The hub joins two free-swinging rotor blades to their shaft on a small folding drone. Take the shaft's axis at the blades' mid-height as datum: the 1.5 mm steel shaft ends at z 0.65, has a flat 0.2 mm deep above z -5.55, and at z -4.0 a cross notch 0.45 mm deep and 1.2 mm wide. The blades' eyes, 5.2 mm across and 2.8 mm high with 3.04 mm bores, turn at 5.3 mm to each side, and must swing at least 115 degrees forward, the way the rotor turns, and 100 degrees back; a separate cap 1.9 mm thick, with a 3.4 mm hole in its middle for a dome on the hub, closes them from above and must come off with a screwdriver. The arm below reaches z -6.85. Each blade pulls outward with about 12 N at 7,300 rpm, the shaft brings up to 6 mN m, and crashes are routine. Output is 800,000 a year.

Crashes call for a tough plastic, so the hub is moulded in PA6.

A plate 16 x 5.4 x 1.3 mm carries two posts of 2.8 mm. They are 3.04 mm high, 0.24 mm more than the eyes, so the cap seats on the posts and its screws never clamp the blades. Even if a post stood alone, 12 N at mid-height would bend it with only 12 x 1.52 / 2.1 = 9 MPa. A 4.4 mm column between the posts stops the blades at 122 degrees forward, and the plate's edge stops them at 102 degrees back.

The neck's bore is 1.47 mm, a 0.03 mm press on the shaft, and has a matching flat that carries the torque. The hub is pressed on until the bore bottoms, which sets its height and leaves 0.4 mm above the arm.

A 1.4 mm screw crosses the neck and lies in the shaft's notch like a cotter, so the hub cannot fly off even if the press fit relaxes. Its hole is the only feature that needs a slide in the mould.

The model, in CadQuery:

```python
"""Hub."""

import math
import cadquery as cq

DRAFT = 1.0
SHUT_OFF = 4  # where the halves of a tool meet along the pull
SIDES = (1, -1)
SMALL_D = 1.4
SMALL_PILOT = 1.1
SCREW_LENGTH = 5
ARM_Z = 16.4
POD_TOP = 7.1
POD_COLLAR = (5.6, 0.8)
SHAFT_D = 1.5
SHAFT_TOP = 15.4
SHAFT_FLAT = 0.2
SHAFT_FLAT_Z = 9.2
SHAFT_NOTCH = 0.45
NECK_GAP = 0.4
HUB_Z = 31.15 - ARM_Z
PIVOT_X = 5.3
PIVOT_D = 2.8
HUB_W = 5.4
EYE_H = 2.8
EYE_PLAY = 0.12
HUB_GAP = EYE_H / 2 + EYE_PLAY
HUB_PLATE, NECK_D, COLUMN_D, DOME_D, DOME_H = 1.3, 5.0, 4.4, 3.2, 0.8
NECK_Z, HUB_BORE_TOP = POD_TOP + POD_COLLAR[1] + NECK_GAP - HUB_Z, SHAFT_TOP - HUB_Z
HUB_GRIP = 0.03  # the hub is pressed on until its bore bottoms on the shaft
CAP_T = 1.9
SET_Y, SET_Z, SET_BOSS, SET_SPOT = 2.5, -4.0, 3.2, 3.0  # seat of the side screw, its boss and its spot face
SHAFT_FLAT_X, SHAFT_NOTCH_X = SHAFT_FLAT - SHAFT_D / 2, SHAFT_NOTCH - SHAFT_D / 2
SET_X = SHAFT_NOTCH_X - SMALL_D / 2 + 0.02  # it lies in the shaft's notch like a cotter


def lean(height, angle):
    return height * math.tan(math.radians(angle))


def hub_screw_room():
    """The spot face for the side screw's head, and its pilot hole through the neck."""
    seat = (SET_X, -SET_Y, SET_Z)
    spot = cq.Solid.makeCone(
        SET_SPOT / 2, SET_SPOT / 2 + lean(20, SHUT_OFF), 20, cq.Vector(*seat), cq.Vector(0, -1, 0)
    )
    pilot = cq.Workplane("XZ", origin=seat).circle(SMALL_PILOT / 2).extrude(-SCREW_LENGTH)
    return pilot.union(cq.Workplane(obj=spot))


def hub_bore():
    """Round at its mouth, and flatted like the shaft further in."""
    start = SHAFT_FLAT_Z + 0.2 - HUB_Z
    radius = (SHAFT_D - HUB_GRIP) / 2
    mouth = (SHAFT_D + 0.4) / 2
    flat = (
        cq.Workplane("XZ")
        .polyline([
            (SHAFT_FLAT_X - 0.3, start),
            (SHAFT_FLAT_X, start + 0.3),
            (SHAFT_FLAT_X, HUB_BORE_TOP),
            (SHAFT_FLAT_X - 0.3, HUB_BORE_TOP),
        ])
        .close()
        .extrude(SHAFT_D, both=True)
    )
    return (
        cq.Workplane("XZ")
        .polyline([
            (0, NECK_Z),
            (mouth, NECK_Z),
            (radius, NECK_Z + (mouth - radius) / math.tan(math.radians(30))),
            (radius, HUB_BORE_TOP),
            (0, HUB_BORE_TOP),
        ])
        .close()
        .revolve(360, (0, 0, 0), (0, 1, 0))
        .cut(flat)
    )


def make_hub():
    plate = -HUB_GAP - HUB_PLATE
    top = HUB_GAP + CAP_T
    pivots = [(side * PIVOT_X, 0) for side in SIDES]

    # plate with its two pivots
    hub = (
        cq.Workplane("XY", origin=(0, 0, plate))
        .slot2D(2 * PIVOT_X + HUB_W, HUB_W)
        .extrude(HUB_PLATE)
        .faces(">Z")
        .workplane()
        .pushPoints(pivots)
        .circle(PIVOT_D / 2)
        .extrude(2 * HUB_GAP)
    )

    # neck, column and domed cap
    dome_r = ((DOME_D / 2) ** 2 + DOME_H**2) / (2 * DOME_H)
    half = math.asin(DOME_D / 2 / dome_r) / 2
    core = (
        cq.Workplane("XZ")
        .moveTo(0, NECK_Z)
        .lineTo(NECK_D / 2 - lean(plate - NECK_Z, DRAFT), NECK_Z)
        .lineTo(NECK_D / 2, plate)
        .lineTo(COLUMN_D / 2, plate)
        .lineTo(COLUMN_D / 2, HUB_GAP)
        .lineTo(DOME_D / 2, HUB_GAP)
        .lineTo(DOME_D / 2, top)
        .threePointArc(
            (dome_r * math.sin(half), top + DOME_H - dome_r * (1 - math.cos(half))),
            (0, top + DOME_H),
        )
        .close()
        .revolve(360, (0, 0, 0), (0, 1, 0))
    )

    # boss for the screw that keys the hub to the shaft
    boss = (
        cq.Workplane("XZ", origin=(SET_X, -SET_Y, SET_Z))
        .circle(SET_BOSS / 2)
        .extrude(-SCREW_LENGTH)
        .center(0, (plate - SET_Z) / 2)
        .rect(SET_BOSS, plate - SET_Z)
        .extrude(-SCREW_LENGTH)
    )

    return (
        hub.union(core)
        .union(boss)
        .cut(hub_screw_room())
        .cut(hub_bore())
        .copyWorkplane(cq.Workplane("XY", origin=(0, 0, HUB_GAP)))
        .pushPoints(pivots)
        .hole(SMALL_PILOT)
    )


result = make_hub()
```
